Each drive wheel of our robot hangs on a swing arm that a coil spring presses down. Design the piece on the arm that the spring stands on.

Take the spring's vertical axis as datum. The arm is a vertical plate of 8 mm S235, its near face 23 mm from that axis. The spring stands in a plastic seat with a 35 mm flange and a 10.1 mm peg, 7 mm long, that is pressed in below. The flange must rest 54 mm above the floor with the arm level.

The spring pushes with 136 N when level and 185 N at full bump; the arm swings 6.6° each way, for the life of the robot. On the side away from the arm, the tyre's face is 25.5 mm from the axis. Wet floors splash it. Two per robot, 600 a year.

A short cantilever is enough here. At full bump, 185 N × 23 mm = 4.3 N m at the arm's face. I use 8 mm S235, the same plate as the arm, so it can be nested with it and welded to it.

The lug is 36 mm wide with a round end, just enough to support the 35 mm flange, and it stays at least 7.5 mm clear of the tyre. At the root, 36 × 8² / 6 = 384 mm³, so the stress is 11 MPa.

A tenon 20 mm wide enters the arm plate. It locates the lug for welding without a fixture. Even alone it would see only 20 MPa. It is 7 mm long, so it ends 1 mm below the plate's far face.

The peg hole is drilled to 10 mm after laser cutting, because the 10.1 mm peg relies on a press fit. The edges are tumbled, and the welded arm is powder coated with the peg hole plugged: a coat of 0.06 to 0.08 mm on its wall would narrow the hole by 0.12 to 0.16 mm and more than double the 0.1 mm of press.

CAD program (CadQuery, mm):

```python
"""Lower spring lug."""

import cadquery as cq

PLATE_T = 8
ARM_X = 150
ARM_T = 8
SPRING_X = 181
TAB_W = 36
TENON_W = 20
PEG_D = 10

root = SPRING_X - ARM_X - ARM_T
tenon = ARM_T - 1

result = (
    cq.Workplane("XY")
    .moveTo(0, -TAB_W / 2)
    .threePointArc((TAB_W / 2, 0), (0, TAB_W / 2))
    .lineTo(-root, TAB_W / 2)
    .lineTo(-root, TENON_W / 2)
    .lineTo(-root - tenon, TENON_W / 2)
    .lineTo(-root - tenon, -TENON_W / 2)
    .lineTo(-root, -TENON_W / 2)
    .lineTo(-root, -TAB_W / 2)
    .close()
    .extrude(PLATE_T)
    .faces(">Z")
    .workplane(origin=(0, 0, 0))
    .hole(PEG_D)
)
```
